A traction battery stands in a steel tray on a sliding drawer. The drawer's cross ties bear the weight, and something at each end of the tray has to hold it down and in place.

From the middle of the tray's end wall, at its lower edge:
- The wall is 4 mm steel, 652 mm wide and 356 mm high.
- The drawer's tie is level with the tray's underside. It has M10 threads 30 mm out from the wall and 290 mm to each side.
- Guides for setting the tray down stand 51.5 mm from the wall.
- Tray and cells weigh 550 kg. Braking can't exceed 0.6 g.
- The tray is lowered by crane, so it never lands exactly.
- Acid drips are likely. Two per cart, 80 a year.

Braking pushes the battery with 550 x 9.81 x 0.6 = 3.2 kN, or 0.8 kN at each of four bolts. That's little, so a light rolled angle is enough, and it needs only a saw and a drill.

I use 50 x 50 x 5 S235, 620 long. One leg is welded up the tray's wall and spreads the pull over most of its width, which suits a wall only 4 mm thick. The other leg lies flat on the tie and ends 1.5 short of the guides.

The bolt holes are 30 out and 580 apart. They are 14 mm for M10, which gives 2 mm each way for a tray that lands slightly off, and a washer covers the gap. At 30 out there is also room for a spanner beside the upright leg. Acid would collect between the upright leg and the wall, where paint can't reach. So the weld runs unbroken along that leg's top edge and down both its ends, and the seam underneath is filled flush with acid-proof sealant. It is painted after that.

The model, in CadQuery:

```python
"""Tray foot. The origin is the middle of the wall's lower edge, on its outer face; x runs out from the wall, y up and z along it."""

import cadquery as cq

SIDES = (1, -1)  # toward the foot's two ends
TRAY_FOOT_W, TRAY_FOOT_T, TRAY_FOOT_L, TRAY_BOLTS, TRAY_BOLT_OUT, TRAY_BOLT_HOLE = 50, 5, 620, 580, 30, 14


def angle_bar(leg, wall, z0, z1):
    return (
        cq.Workplane("XY", origin=(0, 0, z0))
        .polyline([(0, 0), (leg, 0), (leg, wall), (wall, wall), (wall, leg), (0, leg)])
        .close()
        .extrude(z1 - z0)
    )


foot = (
    angle_bar(TRAY_FOOT_W, TRAY_FOOT_T, -TRAY_FOOT_L / 2, TRAY_FOOT_L / 2)
    .copyWorkplane(cq.Workplane("XZ"))
    .pushPoints([(TRAY_BOLT_OUT, s * TRAY_BOLTS / 2) for s in SIDES])
    .circle(TRAY_BOLT_HOLE / 2)
    .cutBlind(-TRAY_FOOT_T)
)

result = foot
```
